A prosthetic hand pivots at the wrist on two shoulder screws, one on each side, and each screws into a sintered nylon lug 6.8 mm thick. This part gives the screw its thread. Measured inward from the lug's outer face, the M4 × 0.5 thread starts at 1.2 mm and ends at 5.5 mm. The screw's 6 mm shoulder must stop exactly at that face, because it sets the pivot's side play. Nothing may stand out of the inner face, where the wearer's socket passes. Forced against a stop, each pivot carries about 200 N across its axis, 2.3 mm outside the lug. Sweat reaches it. Output is 600 a year.

If the shoulder clamped on nylon, the plastic would creep and the side play would change. So a steel sleeve goes right through the lug, and the shoulder lands on its end.

The barrel is 7.06 mm across and 6 mm long, a press fit in a 7 mm hole and knurled against turning. A flange of 10 × 0.8 mm, sunk in the inner face, stops the screw from pulling the sleeve outward. With 200 N acting 5.3 mm from the barrel's middle, the edge pressure in the nylon is 200 / (7 × 6) + 6 × 1,060 / (7 × 6²) = 30 MPa, against about 48 for the material.

It is turned from stainless bar. Thread and shoulder face are cut in one chucking, so the screw seats square.

The model, in FreeCAD:

```python
"""Wrist nut."""

import FreeCAD as App
import Part
from FreeCAD import Vector

PRESS = 0.06
NUT_EDGE = 0.2
LUG_T = 6.8
WRIST_THREAD = 4
NUT_D, NUT_FLANGE = 7, (10, 0.8)  # a knurled sleeve nut right through each lug: the screw's shoulder clamps on steel
WRIST_NUT = (WRIST_THREAD, NUT_D + PRESS, LUG_T - NUT_FLANGE[1], NUT_FLANGE)


def flanged_nut(thread, barrel, length, flange):
    """A knurled barrel above z = 0, tapped through, on a thin smooth flange."""
    base = Vector(0, 0, -flange[1])
    nut = Part.makeCylinder(flange[0] / 2, flange[1], base)
    nut = nut.fuse(Part.makeCylinder(barrel / 2, length)).removeSplitter()
    ends = [e for e in nut.Edges
            if abs(e.CenterOfMass.z + flange[1]) < 1e-4 or abs(e.CenterOfMass.z - length) < 1e-4]
    nut = nut.makeChamfer(NUT_EDGE, ends)
    return nut.cut(Part.makeCylinder(thread / 2, flange[1] + length, base))


result = flanged_nut(*WRIST_NUT)
Part.show(result)
```
